- Shields the top of a forklift's lift cylinder from the side against hands and knocks.
- It goes on the end of the mast's steel cap plate and rises with it by 1,500.
- Datum: the cap plate's end face and top face; y back from the mast's front.
- The end face is 25 high and runs from y = 8 to 153.
- The cylinder's 30 mm rod hangs from the cap, its axis 54 inboard and at y = 104.5.
- With the mast down, the cylinder's head is 231 below the cap's top. The part must not close on it.
- A stiffening plate hangs below the cap from y = 138 to 153.
- Stay within 10 above the cap's top and 30 outboard.
- 400 a year.

A flat plate on the cap's end is enough, since the rod is 39 mm inboard of it. I use 10 mm S355, laser-cut and welded on; it takes a pallet's knock without bending into the rod.

It is 136 mm long, from the mast's front to 2 mm short of the stiffening plate, and covers the rod's full width with more than 15 mm to spare behind.

It is 179 mm high. The upper edge stands 3 mm above the cap and leaves a corner for the weld. The lower edge is 176 mm below the cap's top, which hides 151 of the 206 mm of rod that show with the mast down. The last 55 mm stay open, so the descending edge never shuts against the cylinder's head and traps a finger. All corners are rounded to 5 mm.

CAD program (CadQuery, mm):

```python
"""Cap end. Guards the lift cylinder's rod under the cap plate.

Drawn from the side: x = 0 is the mast's front, and the plate runs back from it toward -x;
y is the height above the floor with the mast down, the cap's top at 2156; z is the thickness.
"""

import cadquery as cq

MAST_D = 130
CAP_TOP = 2156
CAP_END_T, CAP_END_Y, CAP_END_Z = 10, (-MAST_D - 6, 0), (1980, CAP_TOP + 3)

result = (
    cq.Workplane("XY", origin=(CAP_END_Y[0], CAP_END_Z[0], 0))
    .box(CAP_END_Y[1] - CAP_END_Y[0], CAP_END_Z[1] - CAP_END_Z[0], CAP_END_T, centered=False)
    .edges("|Z")
    .fillet(5)
)
```
